Inside the base of a desktop screwdriving robot, one cross member joins two upright columns and carries the rear of two table beds; 60 are needed a year. Measured from its centre at floor level, the columns' inner faces stand at x = ±425 mm, with M8 screws at y = ±12 and ±40 and 6 mm dowels at y = ±26, all 10 mm up. The beds rest 20 mm up, with M5 screws at x = ±140 and ±270, y = 0, and 5 mm dowels 25 mm ahead of them. Column gussets take M8 screws at x = ±325 and ±343, M8 foot studs enter from below at x = ±400, and the floor's M4 screws come at x = ±100 and ±300. Each column brings 42 N m of sideways sway, and up to 45 N m of forward tilt from the overhanging head.

The beds' level fixes the height at 20 mm, and a flat bar of 100 x 20 mm in 6061 gives that without milling the broad faces. It is sawn, then milled square at both ends to 850 mm, because those ends set the columns' distance and uprightness.

The 100 mm width leaves 10 mm outside the outermost column screws. Their 80 mm spread turns 45 N m of tilt into at most about 560 N at each outer screw. In the 20 mm thickness an M8 end hole keeps 6 mm of metal above and below.

Sway goes in through the gussets. At their 8 mm holes the section modulus is 92 x 20²/6 = 6,130 mm³, so 42 N m gives 7 MPa.

All holes are drilled in a jig. The dowel holes are reamed blind, so pins stay in this bar and the columns and beds slip over them. The foot and gusset threads go right through.

CAD program (FreeCAD, mm):

```python
"""Main bearer."""

import FreeCAD as App
import Part
from FreeCAD import Vector

FOOT_X = 400
BEARER_H = 20
MAIN_BEARER_Y = 716
FLOOR_SCREWS_X = (-300, -100, 100, 300)
SPAN = 850
COLUMN_BOLTS = (-40, -12, 12, 40)
COLUMN_DOWELS = (-26, 26)
GUSSET_BOLTS_X = (82, 100)
BED_BOLTS = 130
BED_DOWEL_Y = MAIN_BEARER_Y - 25
TABLE_X = (-205, 205)
PITCH = {4: 0.7, 5: 0.8, 8: 1.25}
DOWEL_TIGHT = 0.02
DOWEL = (5, 12, 7)
COLUMN_DOWEL = (6, 20, 11)
DRILL_POINT = 0.3
WAYS = {"-X": Vector(-1, 0, 0), "+X": Vector(1, 0, 0), "+Z": Vector(0, 0, 1), "-Z": Vector(0, 0, -1)}
BED_DOWELS = [(x + side * BED_BOLTS / 2, BED_DOWEL_Y - MAIN_BEARER_Y) for x in TABLE_X for side in (-1, 1)]


def corners(a, b, at=(0, 0)):
    """The corners of an a x b pattern; two points if a or b is 0."""
    return sorted({(at[0] + i * a / 2, at[1] + j * b / 2) for i in (-1, 1) for j in (-1, 1)})


def both(size):
    return -size / 2, size / 2


def spots(way, level, points):
    """Places on the face that looks along way, at that level; points are the other two coordinates, in x, y, z order."""
    k = "XYZ".index(way[1])
    return [(Vector(*p[:k], level, *p[k:]), WAYS[way]) for p in points]


def sunk(places, depth):
    return [(point - way * depth, way) for point, way in places]


def bore(shape, places, d, depth):
    return shape.cut([Part.makeCylinder(d / 2, depth, point, -way) for point, way in places])


def drill(shape, places, d, depth):
    """A blind hole that ends in the drill's point."""
    shape = bore(shape, places, d, depth)
    return shape.cut([Part.makeCone(d / 2, 0, DRILL_POINT * d, point, -way) for point, way in sunk(places, depth)])


def tap(shape, places, m, depth):
    """A blind tapped hole, drilled four pitches deeper than its thread."""
    shape = drill(shape, places, m - PITCH[m], depth + 4 * PITCH[m])
    return bore(shape, places, m, depth)


def dowel_seat(shape, places, dowel=DOWEL):
    """A blind reamed hole that a dowel is pressed into."""
    d, _, depth = dowel
    shape = drill(shape, places, d - 0.2, depth + 1)
    return bore(shape, places, d - DOWEL_TIGHT, depth + 0.5)


def bearer(width):
    """A flat bar across the base that carries both Y beds and stands on two feet"""
    shape = Part.makeBox(SPAN, width, BEARER_H, Vector(-SPAN / 2, -width / 2, 0))
    shape = tap(shape, spots("+Z", BEARER_H, [p for x in TABLE_X for p in corners(BED_BOLTS, 0, (x, 0))]), 5, 12)
    return tap(shape, spots("-Z", 0, [(x, 0) for x in FLOOR_SCREWS_X]), 4, 10)


bar = bearer(100)
bar = bore(bar, spots("-Z", 0, corners(2 * FOOT_X, 0) + [p for x in GUSSET_BOLTS_X for p in corners(SPAN - 2 * x, 0)]), 8, BEARER_H)
for way, x in zip(("-X", "+X"), both(SPAN)):
    bar = tap(bar, spots(way, x, [(y, BEARER_H / 2) for y in COLUMN_BOLTS]), 8, 18)
    bar = dowel_seat(bar, spots(way, x, [(y, BEARER_H / 2) for y in COLUMN_DOWELS]), COLUMN_DOWEL)
bar = dowel_seat(bar, spots("+Z", BEARER_H, BED_DOWELS))

result = bar
Part.show(result)
```
